- Pushes narrow panels sideways against a fence. It rides on the saw carriage and rises 160 mm through the slot that the blade uses.
- Datum, lowered: x = 0 at the main blade's axis, z = 0 at the floor. Table top at z = 940; slot 12 mm wide.
- Fixed to an upright sliding post, 40 mm wide, whose face is at x = -632 from z = 225 to 545.
- Lifted by a lug 40 mm wide on its flat side, centred on x = -527, from z = 527 to 547.
- The scoring blade's edge is at x = -490.
- Pushes toward -x with 0.8 kN, 2.3 kN at the drive's peak, at worst on the top edge of a panel stack 125 mm high.
- Must vanish below the table when lowered. The clamps' lower jaws cross the slot while the saws are down, with their undersides at z = 927, and can be set 3 mm lower. Wood dust.
- 20 a year.

A 12 mm slot leaves room for a 10 mm plate with 1 mm on each side. Paint would eat into that, so the plate is only blackened. It is laser-cut in one piece.

The force acts in the plate's own plane, so width gives the strength. The scoring blade ends it at x = -502, 12 mm clear, and I make the upright 50 mm wide. Raised, the top of the panels presses 340 mm above the step where the upright begins. At 0.8 kN that is 0.8 x 340 = 272 N m on 4,167 mm³, or 65 MPa. At the drive's peak it is 188 MPa, which is why I take S355.

Below the step the plate widens toward the post and is welded to it over 215 mm, from z = 330 to 545. The top is at z = 920, 20 mm under the table. The clamps' lower jaws ask for that: a top only 10 mm under the table, at z = 930, is 3 mm too high for them, and strikes them if the carriage moves while they are across the slot. At z = 920 it clears the jaws by 7 mm, or 4 mm at their lowest setting, and raised it still stands 140 mm over the table, 15 mm above the thickest panels.

The part in OpenSCAD (millimetres):

```openscad
// Strip aligner. Raised, it is driven by the carriage and presses work of any width against the angle fence.

$fn = 96;

TABLE_Z = 940;
CLAMP_POST = [70, 30];
CLAMP_POST_Y = 63;
CLAMP_TOP = 530;
CARRIAGE_XS = [-700, 620];
STRIP_BLADE = [-552, -502, 10];
STRIP_POST = [40, 20];
STRIP_RAIL_Z = 15;

CLAMP_BACK = CLAMP_POST_Y - CLAMP_POST[1] / 2;

left = STRIP_BLADE[0];
right = STRIP_BLADE[1];
thick = STRIP_BLADE[2];
root = CARRIAGE_XS[0] + CLAMP_BACK + STRIP_POST[1];
top = STRIP_RAIL_Z + CLAMP_TOP;

// A flat outline in XZ, half of its thickness to each side of the plane.
module flat_plate(points, thickness) {
    rotate([90, 0, 0])
        linear_extrude(height = thickness, center = true)
            polygon(points);
}

// lowered, it passes under the clamps' lower jaws
flat_plate([
    [root, 330],
    [root + 20, 330],
    [right, 480],
    [right, TABLE_Z - 20],
    [left, TABLE_Z - 20],
    [left, top + 20],
    [left - 20, top],
    [root, top]
], thick);
```
